In the cargo hook of a drone, a servo turns a 12 mm thick catch through this shaft to drop the load. From the catch's mid-plane, bronze bores of 20 mm support the shaft from 6.5 to 30 mm on both sides. The servo's output begins at 31.5 mm on one side, with a slot 10 mm wide and 20.2 mm long that ends at 46 mm. The catch has a 20 mm bore and a keyway for a 6 mm key, its floor 13.3 mm from the axis, widened so that the catch can also turn by hand without the shaft. Releasing takes up to 28 N m and the servo can give 35 N m, in rain and dust, for 20 hooks a year.

The shaft must pass torque from a slot to a key, and both ends of that path are small, so I take quenched and tempered 42CrMo4, nickel plated against rain.

The body is 19.92 mm, a running fit in the 20 mm bores once plated. It ends 31 mm from the mid-plane on the plain side, 1 mm outside the bronze. On the servo's side a tang 14 mm long reaches 45 mm, 1 mm short of the slot's end. It is 9.85 mm thick, which leaves room for plating in the 10 mm slot. At 35 N m it twists with about 75 MPa.

The key's seat is milled 3.5 mm deep at the mid-plane. A 6 mm square key then stands 12.5 mm from the axis, 0.8 mm clear of the keyway's floor. The seat has round ends from the cutter and is 18 mm long, so a square-ended key of 12 mm, the catch's full thickness, lies flat in it. The tang's two flats are milled too, and everything else is plain turning.

CAD program (build123d, mm):

```python
"""Hook shaft. Along z; the tang at +z enters the servo."""

from math import radians, sin, tan
from build123d import *

RUN_FIT = 0.08
BEAM_W = 50
HOOK_SHAFT_D = 20
SERVO_SLOT = 10
TANG_L = 14
TANG_W = SERVO_SLOT - 0.15  # goes into the servo's slot with its plating, at the limits of both
KEY_W = 6
KEY_L = 12
KEY_SEAT = 3.5
CHEEK_T = 5
UP = (Align.CENTER, Align.CENTER, Align.MIN)


def outline(corners):
    """A face through corners (x, y) or (x, y, radius)."""
    spots, ends = [Vector(*c[:2]) for c in corners], []
    for k, (corner, spot) in enumerate(zip(corners, spots)):
        back, on = (spots[k - 1] - spot).normalized(), (spots[(k + 1) % len(spots)] - spot).normalized()
        r, half = corner[2] if len(corner) > 2 else 0, radians(back.get_angle(on)) / 2
        ends.append((spot + back * (r / tan(half)), spot + (back + on).normalized() * (r / sin(half) - r), spot + on * (r / tan(half))) if r else (spot,))
    edges = []
    for here, ahead in zip(ends, ends[1:] + ends[:1]):
        edges += [Edge.make_three_point_arc(*here)] if len(here) == 3 else []
        edges += [Edge.make_line(here[-1], ahead[0])] if (here[-1] - ahead[0]).length > 1e-6 else []
    face = Face(Wire(edges))
    return face if face.normal_at().Z > 0 else -face


def profile(corners):
    """A half section (radius, z) to revolve about z."""
    return Plane.XZ * outline(corners)


HOOK_SHAFT_END = BEAM_W / 2 + CHEEK_T + 1

r, end = (HOOK_SHAFT_D - RUN_FIT) / 2, HOOK_SHAFT_END
with BuildPart() as part:
    revolve(profile([(0, -end), (r - 0.5, -end), (r, 0.5 - end), (r, end + TANG_L - 0.5), (r - 0.5, end + TANG_L), (0, end + TANG_L)]), Axis.Z)
    with Locations(*[(0, s * (TANG_W + r) / 2, end) for s in (1, -1)]):
        Box(HOOK_SHAFT_D, r, TANG_L, align=UP, mode=Mode.SUBTRACT)
    with BuildSketch(Plane.XZ.offset(KEY_SEAT - HOOK_SHAFT_D / 2)):
        SlotCenterToCenter(KEY_L, KEY_W, rotation=90)
    extrude(amount=-KEY_SEAT, mode=Mode.SUBTRACT)

result = part.part
```
